Behind the nose of a field robot, the contact bar's two sliding rods must be tied together, pushed forward by springs and watched by switches, and one piece is to do all three. The rods are 11.95 mm thick and 250 mm apart; taking their axes as datum, a spring of 16 mm outside diameter presses on the piece round each rod with 17 to 22 N, and 14 mm bushes stop it in front. Two 12 mm inductive switches, with a 2 mm range on steel, face it from 1 mm ahead, 96 mm from the middle and 6 mm above the axes; it moves back 8 mm, a steel channel's roof is 24 mm above the axes, damp gets in, and 50 are needed a year.

The switches settle the material. Their 2 mm range holds for steel, and aluminium would shorten it, so I use mild steel flat bar, zinc plated against damp.

The section is 25 x 10 mm, from 11 mm below the rods' axes to 14 mm above. The switches' faces reach 12 mm up, so the bar covers them fully and still clears the roof by 10 mm. It is sawn to 280 mm, which leaves 15 mm beyond each rod's axis and a full seat for the springs.

The rods' holes are reamed to 12 mm through the 10 mm thickness, close enough to keep both rods moving together when the bar is hit at one end. An M5 thread from below meets each hole, for a set screw. The springs ask for only 22 N there, and the screws can be undone to draw the rods.

The part in CadQuery (millimetres):

```python
"""Bumper yoke."""

import cadquery as cq

SIDES = (1, -1)  # left, right
BUMPER_ROD_X = 125
BUMPER_ROD = 12
YOKE_L = 280
YOKE_Z = (-11, 14)
YOKE_T = 10

rod_points = [(s * BUMPER_ROD_X, 0) for s in SIDES]

yoke = (
    cq.Workplane("XY", origin=(0, 0, YOKE_Z[0]))
    .box(YOKE_L, YOKE_T, YOKE_Z[1] - YOKE_Z[0], centered=(True, False, False))
    .copyWorkplane(cq.Workplane("XZ"))
    .pushPoints(rod_points)
    .circle(BUMPER_ROD / 2)
    .cutBlind(-YOKE_T)
    .copyWorkplane(cq.Workplane("XY", origin=(0, YOKE_T / 2, YOKE_Z[0])))
    .pushPoints(rod_points)
    .circle(5 / 2)
    .cutBlind(-YOKE_Z[0])
)

result = yoke
```
